Each end of a sixteen-sided wheel drum, 173 mm across flats, is closed by one of these plates, and 400 a year are needed. Taking the drum's axis and the middle of one flat as datum, nine M4 screws lie on a 145 mm circle, the first at 0.5 degrees, anticlockwise at one end of the drum and clockwise at the other, each seen from outside. A sealing screw with a 5.7 mm head lies at the same angle, 51.5 mm from the axis, and must stay within reach. The motor's cover centres the plate with a 44.2 mm pilot, 3 mm high. Roller brackets stand on the flats and reach 3 mm past the drum's end, over the plate's edge. The plate is the wheel's visible face and meets rain and grit.

The brackets pass over the plate's edge, so it must never stand above the drum's flats, or it would lift their feet. Its outline is the same sixteen-sided figure, 172.2 mm across flats, which keeps every edge 0.4 mm below.

At 3 mm it is as thick as the pilot is high and ends flush with the brackets. The 44.5 mm centre hole has 0.15 mm of room all round the pilot. The screw holes are 4.5 mm for M4, and a 6.5 mm hole lets the sealing screw be reached without taking off the plate.

All features are through cuts in flat sheet, so laser cutting finishes the shape. 6061-T6 doesn't rust in the rain, and both faces are deburred and polished: the plate is turned over to fit the drum's other end, so either face may show.

The model, in build123d:

```python
"""Side plate, lying on z = 0. Angles run from X, which points to the middle of a flat; the brief's datum is the flat at 45 degrees."""

from math import cos, radians, sin
from build123d import *

ROLLERS = 16
FLATS = 173
PLATE_T, PLATE_HOLE, PLATE_UNDER = 3, 44.5, 0.4
FACE_SCREWS, SCREW_CIRCLE, FACE_HOLE = 9, 145, 4.5
MOTOR_CLOCK = 45.5  # direction of the sealing screw and of one face screw, 0.5 degrees past the datum flat
PORT_R = 51.5
PORT_HOLE = 6.5


def polar(r, angle, z=0):
    return Vector(r * cos(radians(angle)), r * sin(radians(angle)), z)


with BuildPart() as plate:
    with BuildSketch():
        RegularPolygon(FLATS / 2 - PLATE_UNDER, ROLLERS, major_radius=False, rotation=180 / ROLLERS)
        Circle(PLATE_HOLE / 2, mode=Mode.SUBTRACT)
        with PolarLocations(SCREW_CIRCLE / 2, FACE_SCREWS, MOTOR_CLOCK):
            Circle(FACE_HOLE / 2, mode=Mode.SUBTRACT)
        with Locations(polar(PORT_R, MOTOR_CLOCK)):
            Circle(PORT_HOLE / 2, mode=Mode.SUBTRACT)
    extrude(amount=PLATE_T)

result = plate.part
```
